We need a stiffener inside the track beam of a tracked chassis. The beam is a channel of 4 mm steel, open downward, 122 mm wide inside, with an inner bend radius of 5. A crossmember, an 80 x 40 tube with 4 mm walls, is welded to the outside of one flank. One stiffener stands across the channel in line with each upright wall of the tube.

Take the underside of the beam's top as datum. Roller treads come up to 38 mm below it, and gravel of 12 mm must pass over them. When a stone jams the track, payload and track tension together push up at the middle of the beam, 65 mm from the rear tube's end, with 6.7 kN. The two stiffeners there share that twist. The place is wet and muddy. We make 2,400 a year.

The twist is 6.7 kN x 65 mm = 436 N m, so 218 N m for each stiffener. It has to keep the flanks square to the top without reaching down to the rollers.

A flat plate of S235 does this, laser-cut, tumbled and welded in. It is 23 deep, which leaves 15 mm over the treads for gravel. At 8 thick, and with 60 mm of the beam's top acting as its flange, I estimate a section modulus of 1,430 mm³, so the stress is 152 MPa. That leaves room for one stiffener to take more than its half.

The width is 121.5, a quarter of a millimetre short of each flank, so it drops in without grinding. The two upper corners are clipped 7 x 7 and clear the beam's bend by about 3 mm. The lower corners have a radius of 2.

The model, in CadQuery:

```python
"""Bulkhead. It stands across the beam in line with a crossmember's wall, and keeps the channel square.

It is drawn lying flat: x = 0 is the underside of the beam's top, -x points down, and y runs across the beam."""

import cadquery as cq

THIN = 4
PLATE = 8
BEAM_W = 130
CUT_PLAY = 0.5
BULKHEAD_H, BULKHEAD_SNIPE = 23, 7  # leaves 15 over the rollers for gravel


def both_halves(half):
    return half + [(x, -y) for x, y in reversed(half)]


BULKHEAD_HALF = (BEAM_W - CUT_PLAY) / 2 - THIN
BULKHEAD = both_halves([(0, BULKHEAD_HALF - BULKHEAD_SNIPE), (-BULKHEAD_SNIPE, BULKHEAD_HALF), (-BULKHEAD_H, BULKHEAD_HALF)])

result = (
    cq.Workplane("XY")
    .polyline(BULKHEAD)
    .close()
    .extrude(PLATE)
    .edges("|Z and <X")
    .fillet(2)
)
```
